Flat heating pads on a vacuum oven's walls carry a fine resistance wire between mica sheets. This part joins one end of that wire to its supply lead.

- Datums: top of the pad's inner mica, its centreline and its end edge.
- The next mica layer has a pocket 1.0 mm deep, from 3.5 to 45 mm off the centreline and from 5 to 13.5 mm off the end.
- The wire, 0.25 mm FeCrAl, arrives 40 to 42 mm off the centreline. It lies on the part for 20 mm and may not stand above the pocket.
- A cover mica closes the pocket. Its window, 5.5 mm along the pad by 3.5 mm, is centred 9 mm from the end and 4.5 mm off the centreline.
- The 0.75 mm² lead joins 6 mm above the datum, under a ceramic hood with its ceiling at 9 mm.
- 220 V, 1.1 A, up to 475 °C.
- Two per pad, one each side of the centreline: 14,400 a year.

The tag has to carry 1.1 A out of a pocket only 1 mm deep, at a heat that rules out solder. Nickel resists oxidation there and can be resistance welded to the wire and to the lead. The strip is low-carbon nickel 201. The commoner nickel 200 is not fit for this heat: above about 315 °C its carbon can come out as graphite and make it brittle, and the tag sees up to 475 °C, 160 °C more.

It is an L of 4 mm strip. The strip is 0.75 mm thick, so with the 0.25 mm wire on top it fills the 1.0 mm pocket and the cover mica lies flat. The foot reaches 44 mm from the centreline. That is past the outermost wire at 42 mm and 1 mm short of the pocket's end.

The upright stands 4.5 mm off the centreline and passes the window with 0.75 mm to spare at each edge. It is 8 mm high, which leaves room to weld the lead at 6 mm and 1 mm of air under the hood.

The L is symmetrical across its width, so the same piece turned round serves the other side. At 14,400 a year it is stamped in a progressive die.

CAD program (OpenSCAD, mm):

```openscad
// Terminal tag, of low-carbon nickel 201 strip. The wire's end lies along the top of its foot and is spot welded there; a lead is welded to its upright.
// Z = 0 is the top of the inner mica and Y = 0 the pad's centreline; X = 0 is the middle of the strip, 9 mm in from the pad's end edge.

$fn = 96;

MICA_T = 0.5;
WIRE_D = 0.25;
TAG_T = MICA_T + WIRE_D;
TAG_Y = 4.5;
TAG_W = 4;
TAG_FOOT = 44;
TAG_TOP = 8.5;

m = TAG_T / 2;

function arc(centre, r, from, to) =
    let (steps = $fn / 4)
    [for (i = [0 : steps])
        let (a = from + (to - from) * i / steps)
        centre + r * [cos(a), sin(a)]];

// The section of the sheet, with a bend of inside radius TAG_T.
module bent() {
    top = TAG_TOP - MICA_T;
    centre = [TAG_Y + m + TAG_T, 2 * TAG_T];
    polygon(concat(
        [[TAG_FOOT, 0], [TAG_FOOT, TAG_T]],
        arc(centre, TAG_T, 270, 180),
        [[TAG_Y + m, top], [TAG_Y - m, top]],
        arc(centre, 2 * TAG_T, 180, 270)
    ));
}

rotate([90, 0, 90])
    linear_extrude(height = TAG_W, center = true)
        bent();
```
